The front of our router's base is open near the floor, and boots and brooms will find the gap. Please close it with a plate that comes off for cleaning.

The opening lies between two legs, 1836 mm apart. Below is a cross rail with its top 142 mm above the floor; above, the next panel begins at 250 mm. The plate's outer face should lie 8 mm behind the legs' front faces. Each leg carries a lug behind the plate, with a 5.5 mm hole 195 mm above the floor and 25 mm in from the leg. The lugs are reached from behind, and nothing should show in front.

Allow for a 200 N push in the middle. Sixty a year.

A flat 2 mm sheet this long would flap, so the stiffness has to come from its shape. The plate is DC01, laser-cut, with a 40 mm flange folded inward along its top and bottom edges.

The channel has a second moment of about 53,000 mm⁴, against 69 for the flat strip. A 200 N push between the lugs then moves it 200 × 1,786³ / (48 × 210,000 × 53,000) = 2 mm.

It is 1832 mm long and 104 mm high, which leaves 2 mm of play to each neighbour for the welded frame's errors and the paint. Two 5 mm holes, 195 mm above the floor and 893 mm either side of the middle, take self-clinching M5 studs. Nuts go on behind the lugs, so the front stays plain.

The model, in CadQuery:

```python
"""Kick plate. x is the height above the floor, y runs along the plate from its middle, and +z points inward from its outer face."""

import cadquery as cq

FRAME_LOW = 22
LEG = 180
LEG_OUT = 1098
LOW_CROSS = (80, 120)
PANEL_T = 2
PANEL_FLANGE = 40
PANEL_GAP = 2
KICK_TOP = 250
STUD_IN = 25
STUD_Z = (195, 290, 440)
INNER = LEG_OUT - LEG
KICK_PLATE = (FRAME_LOW + LOW_CROSS[1] + PANEL_GAP, KICK_TOP - PANEL_GAP)
SIDES = (1, -1)  # right, left


def folded(span, t, length):
    """Sheet with a flange along each long edge, bent at a radius of t."""
    height = span[1] - span[0]
    middle = (span[0] + span[1]) / 2
    outer = (
        cq.Workplane("XY", origin=(middle, 0, 0))
        .box(height, length, PANEL_FLANGE, centered=(True, True, False))
        .edges("|Y and <Z")
        .fillet(2 * t)
    )
    inner = (
        cq.Workplane("XY", origin=(middle, 0, t))
        .box(height - 2 * t, length, PANEL_FLANGE - t, centered=(True, True, False))
        .edges("|Y and <Z")
        .fillet(t)
    )
    return outer.cut(inner)


STUD_HOLE = 5


def panel_studs(span):
    return [(z, s * (INNER - STUD_IN)) for z in STUD_Z for s in SIDES if span[0] < z < span[1]]


width = 2 * INNER

holes = (
    cq.Workplane("XY")
    .pushPoints(panel_studs(KICK_PLATE))
    .circle(STUD_HOLE / 2)
    .extrude(PANEL_T)
)

sheet = folded(KICK_PLATE, PANEL_T, width - 2 * PANEL_GAP).cut(holes)

result = sheet
```
